Design the hand lever of a toggle clamp, 3,000 a year. Its two pivots form a crank that swings over centre.

- Fixed pivot: a 6 mm rivet across a slot 6.6 mm wide.
- Moving pivot: a 5.9 mm pin, 19 mm from the fixed one, between two links 6.5 mm apart.
- The slot's floor is the stop. It lies 6.9 mm below the fixed pivot and ends 8 mm to either side of it. The crank must come to rest there 3° below level, on both sides.
- Seen from the fixed pivot, the handle bends off by 47° at the moving pivot.
- A plastic grip is moulded over the handle from 40 mm beyond the moving pivot. It must neither slide off nor turn.
- The hand acts 160 mm beyond the moving pivot, with up to 200 N against the stop.

Slot and links call for a flat part a little under 6.5 mm thick, so it is cut from 6 mm S355 plate. The stop sets the width: with flanks 6.5 mm either side of the crank's centre line, the edge meets the slot's floor at just 3° on both sides.

The highest stress is at the moving pivot's hole. There 200 N x 160 mm on a section 13 mm wide, less a 6 mm hole, gives about 210 MPa, well under yield.

The handle tapers to a 12 mm wide tang that ends 110.5 mm from the moving pivot, inside the grip. Its flat section stops the grip from turning, and two pairs of 1 mm deep notches stop it from sliding. The inner corner of the crank has an 8 mm radius.

Laser cutting gives the outline. The pivot holes are cut small and reamed, to 6.2 mm for the rivet and 6 mm for the pin. Tumbling removes the burrs before zinc plating.

The part in OpenSCAD (millimetres):

```openscad
// Lever.

$fn = 96;

CRANK = 19;
OVER = 3;
EYE = 13;
PIVOT_D = 6;
RIVET_HOLE = 6.2;
LEVER_T = 6;
LEVER_DROOP = 50;
TANG_W = 12;
TANG_L = 110.5;
TANG_NOTCHES = [72, 94];
LEVER_PIVOT = [-CRANK * cos(LEVER_DROOP - OVER), -CRANK * sin(LEVER_DROOP - OVER)];
NECK_X = [40, 60, 103];
CROOK_R = 8;
TIP_R = 3;

function mirrored(half) =
    concat(half, [for (i = [len(half) - 1 : -1 : 0]) [half[i][0], -half[i][1]]]);

module crank() {
    hull() {
        circle(d = EYE);
        translate(LEVER_PIVOT) circle(d = EYE);
    }
}

module tang() {
    polygon(mirrored([[0, -EYE / 2], [NECK_X[0], -TANG_W / 2], [TANG_L, -TANG_W / 2]]));
}

module lever() {
    // round the tip, after filling the crook between crank and tang
    offset(r = TIP_R) offset(delta = -TIP_R)
        offset(r = -CROOK_R) offset(delta = CROOK_R)
            union() {
                crank();
                tang();
            }
}

// notches that key the grip
module notches() {
    for (x = TANG_NOTCHES, edge = [-1, 1])
        translate([x, edge * (TANG_W / 2 + 2)]) circle(r = 3);
}

rotate([90, 0, 0])
    linear_extrude(height = LEVER_T, center = true)
        difference() {
            lever();
            notches();
            translate(LEVER_PIVOT) circle(d = RIVET_HOLE);
            circle(d = PIVOT_D);
        }
```
